Each driverless carrier in a yard shows its number high on both sides, for staff on the ground. This part is the board that bears it.

- Characters 400 mm high, up to five of them.
- Left side: it goes on the outside of a handrail of 33.7 mm tube. The rail's posts and knee bar give support; about 1,000 mm of height is free there.
- Right side: the same board goes on the flat wall of an engine hood, 3,900 mm long and 1,340 mm high.
- Keep projection small, because the left one lies close to the carrier's widest line.
- Wind of 1 kPa, rain, salt and sun.
- People may brush against it from the walkway.

80 a year.

Five characters of 400 mm, with gaps and a border, fit on 2,400 × 600 mm. That suits both the handrail and the hood, so one board serves either side.

Wind pushes with 1 kPa × 1.44 m² = 1.4 kN. Posts and the knee bar back the board on the rail, and the whole hood wall on the other side, so a flat sheet of 3 mm does without folded edges. It stands out only that 3 mm past the rail.

S235 is chosen because the tube and the hood are mild steel too: the board can be tacked on by welding, with no bolts to rust or shake loose. Aluminium would be lighter, but would need fasteners and insulation from the steel in salty air. Tacks alone, though, would leave a gap between board and hood that draws in salt water where no paint reaches. Before the top coat, that joint is therefore closed all round with a bead of paintable sealant, and so are the lines where the other board touches the tube.

It is laser-cut, with 15 mm corner radii for people's hands and for the paint, which holds badly on sharp corners. The laser leaves the sheet's edges square, and they would still scratch a hand and shed paint: they are rounded to 1 mm on both faces, all the way round, before painting.

The model, in FreeCAD:

```python
"""Sign plate."""

import FreeCAD as App
import Part
from FreeCAD import Vector

T3 = 3.04
SIGN_L = 2400
SIGN_H = 600


def make_sign_plate():  # tacked on, then sealed along its joints before the top coat
    sign = Part.makeBox(T3, SIGN_L, SIGN_H, Vector(0, -SIGN_L / 2, -SIGN_H / 2))
    sign = sign.makeFillet(15, [e for e in sign.Edges if abs(e.Length - T3) < 0.01])
    return sign.makeFillet(1, [e for e in sign.Edges if abs(e.Length - T3) > 0.01])  # both faces, for hands and paint


result = make_sign_plate()
Part.show(result)
```
